Rear half of the round cover over a robot's left shoulder. Datum: where the shoulder's two axes cross; x outward, y to the rear.

The front half is settled: a ball of 54 mm radius outside, running inward to 57 mm at x = −61, its screw posts ending at y = 0 with 2.3 mm pilots, 14 deep, at x = −33, z = ±13. Screws are 2.9 × 16 tapping, driven from behind.

The metal fork inside has outer faces at y = ±32.5, with 9.3 mm holes at those two places. Its neck, 50 mm across, leaves through the inner end. The arm, 52 mm wide, swings from 10° to 85° off straight down and needs its way free. A guard on the arm sweeps a sphere of 50.3 mm radius just inside. Under the armpit, cover and arm should form an open vee, never a slit, because children reach in.

The torso begins at x = −66 level with the axes, but its side leans, and beside the cover's lower edge it stands at x = −63. We need 37.

A ball with a slot, inner posts and a bevelled edge would need slides in any mould. At 37 a year I print it in PA12 powder, then fill and paint it. The wall is 2.5 mm.

Two 9 mm posts pass through the fork's holes and meet the front half's at the seam. Outside the fork they thicken to 13 mm, so each half rests on a cheek and cannot shift. The screw heads sink in 6 mm holes onto 4 mm floors, which leaves 12 mm of screw for the front half's pilots.

The slot is cut 27.5 mm deep from the seam, 1.5 mm clear of the arm, and runs from −15° to 114° so that the arm's own width fits at both ends. The neck's hole is 52 mm.

Under the armpit the flank is cut to a slope of about 16°, ending at x = −21.5 in a 1 mm lip close over the guard. This carries the slot's lower end on to about −24°, which the arm with its guard needs when it hangs lowest. That opens the vee toward the fingers.

The model, in FreeCAD:

```python
"""Left cap rear."""

import math
import FreeCAD as App
import Part
from FreeCAD import Vector

ROLL_RANGE = (10, 85)
COVER_WALL = 2.5
CAP_R, CAP_ROOT_R, CAP_ROOT_X = 54, 57, -61
CAP_RAMP, CAP_LIP = [(-21.5, 47.8), (-58, 58)], 1  # the cap's flank, x and radius, and the thickness of its edge over the arm's guard
LEFT = Vector(1, 0, 0)
REAR = Vector(0, 1, 0)


def at_y(y, spots):
    return [Vector(x, y, z) for x, z in spots]


FLANGE_D = 50
YOKE_HALF = 32.5
LINK_Y = 21
LINK_T = 5
CAP_BOSSES = [(-33, 13), (-33, -13)]


def rods(d, spots, way, length):
    return [Part.makeCylinder(d / 2, length, spot, way) for spot in spots]


def about_x(wire):
    return Part.Face(wire).revolve(Vector(0, 0, 0), Vector(1, 0, 0), 360)


def cap_body(wall=0):
    """The shoulder cap: a bullet whose nose is centred on the roll axis. A negative wall gives the room that it needs."""
    r, root, x = CAP_R - wall, CAP_ROOT_R - wall, CAP_ROOT_X + wall
    axis_end, rim, top, nose = Vector(x, 0, 0), Vector(x, 0, root), Vector(0, 0, r), Vector(r, 0, 0)

    # the flank is an arc that leaves the top along (-1, 0, 0.06)
    normal = Vector(0.06, 0, 1).normalize()
    chord = rim - top
    centre = top + normal * (chord.dot(chord) / (2 * chord.dot(normal)))
    outward = (top + rim) * 0.5 - centre
    middle = centre + outward.normalize() * (top - centre).Length

    return about_x(Part.Wire([
        Part.LineSegment(axis_end, rim).toShape(),
        Part.Arc(rim, middle, top).toShape(),
        Part.Arc(top, Vector(r * math.sqrt(0.5), 0, r * math.sqrt(0.5)), nose).toShape(),
        Part.LineSegment(nose, axis_end).toShape(),
    ]))


FAR = 700
SCREW_BOSS, BOSS_SHOULDER, BOSS_FLOOR = 9, 13, 4


def screw_bosses(cap, spots, body, shoulder):
    """Bosses that meet at the seam, through the fork's holes; the rear ones sink the screws' heads"""
    for spot, step in zip(at_y(0, spots), at_y(shoulder, spots)):
        boss = Part.makeCylinder(SCREW_BOSS / 2, 70, spot, REAR)
        boss = boss.fuse(Part.makeCylinder(BOSS_SHOULDER / 2, 40, step, REAR))
        cap = cap.fuse(boss.common(body))
    for hole in rods(3.2, at_y(0, spots), REAR, BOSS_FLOOR) + rods(6, at_y(BOSS_FLOOR, spots), REAR, 70):
        cap = cap.cut(hole)
    return cap


CAP_SLOT = LINK_Y + LINK_T + 1.5


def wedge(start, end, half_width):
    """A sector about the roll axis, between two angles from straight down."""
    points = [(0, 0)] + [(90 * math.sin(a), -90 * math.cos(a)) for a in (math.radians(start + (end - start) * k / 4) for k in range(5))]
    outline = Part.makePolygon(at_y(-half_width, points + points[:1]))
    return Part.Face(outline).extrude(Vector(0, 2 * half_width, 0))


def under_cap(profile, half_width):
    """A ring about the pitch axis from its section (x, radius), as far as it lies below the axes and within half_width of the seam."""
    ring_body = about_x(Part.makePolygon(at_y(0, profile + profile[:1])))
    return ring_body.common(Part.makeBox(2 * FAR, 2 * half_width, FAR, Vector(-FAR, -half_width, -FAR)))


(x0, r0), (x1, r1) = CAP_RAMP
lip = [(x0, r0 - CAP_LIP), (x0 - COVER_WALL, r0 - 2 * CAP_LIP), (x1, r1 - COVER_WALL), (x1, r1), (x0, r1)]

cap = cap_body().cut(cap_body(COVER_WALL).cut(under_cap(lip, CAP_SLOT + COVER_WALL)))
cap = cap.cut(Part.makeCylinder((FLANGE_D + 2) / 2, 5, Vector(CAP_ROOT_X - 1, 0, 0), LEFT))
cap = cap.cut(under_cap([(-5, 40), (x0, 40), *CAP_RAMP, (-5, r1)], CAP_SLOT))
cap = cap.cut(wedge(-15, ROLL_RANGE[1] + 29, CAP_SLOT))
cap = cap.common(Part.makeBox(2 * FAR, FAR, 2 * FAR, Vector(-FAR, 0, -FAR)))
cap = screw_bosses(cap, CAP_BOSSES, cap_body(COVER_WALL / 2), YOKE_HALF)

result = cap.removeSplitter()
Part.show(result)
```
